We need 160,000 pins a year for the folding arms of a cargo drone. Each passes through two fork ears with reamed 10 mm holes; their outer faces are 71.6 mm apart and each ear is 5.8 mm thick. Between the ears, the arm turns on two 10 mm bronze bushes whose middles lie 42.8 mm apart. Beyond the far ear come 3.4 mm of compressed disc springs, an M8 washer 1.6 mm thick and an M8 locknut, which together squeeze the joint with 4 kN. The arm can put 400 N m of bending across the pin, and it turns only when folded by hand, in rain and fertiliser.

Bending decides the steel. The ears' middles are 65.8 mm apart, so each pushes with 400 / 0.0658 = 6.1 kN. The nearest bush reacts 11.5 mm further in, which bends the pin with 70 N m. On a 9.96 mm shank that is about 720 MPa, and the 4 kN clamp adds 51. A class 8.8 pin, yielding at 640 MPa, would bend, so this one is hardened to class 10.9.

The pin is cold-headed from 23MnB4, and its M8 thread is rolled, which suits the volume and keeps the grain unbroken. The shank is ground and runs through both ears, so neither bears on a thread. It tapers to the 8 mm thread just before the washer.

The 16 mm head has a 6 mm hexagon socket to hold it while the locknut sets the friction. A thin zinc flake coat resists fertiliser without filling the 0.04 mm of play.

CAD program (CadQuery, mm):

```python
"""Hinge pin."""

import math

import cadquery as cq

PIN_D = 10
FORK_SEAT = 35.8
DISC_STACK = 3.4

HINGE_SHANK, HINGE_THREAD, PIN_PLAY = 2 * FORK_SEAT + DISC_STACK, 14, 0.04  # the ground shank passes right through both ears
HINGE_HEAD, HINGE_KEY, HINGE_SOCKET = 6, 6, 4
HINGE_PIN = (
    (0, HINGE_HEAD),
    (7.5, HINGE_HEAD),
    (8, HINGE_HEAD - 0.5),
    (8, 0),
    ((PIN_D - PIN_PLAY) / 2, 0),
    ((PIN_D - PIN_PLAY) / 2, 2 - HINGE_SHANK),
    (4, 0.3 - HINGE_SHANK),
    (4, 0.8 - HINGE_SHANK - HINGE_THREAD),
    (3.2, -HINGE_SHANK - HINGE_THREAD),
    (0, -HINGE_SHANK - HINGE_THREAD),
)

socket = (
    cq.Workplane("XY", origin=(0, 0, HINGE_HEAD - HINGE_SOCKET))
    .polygon(6, HINGE_KEY / math.cos(math.pi / 6))
    .extrude(HINGE_SOCKET)
)

result = (
    cq.Workplane("XZ")
    .polyline(HINGE_PIN)
    .close()
    .revolve(360, (0, 0, 0), (0, 1, 0))
    .cut(socket)
)
```
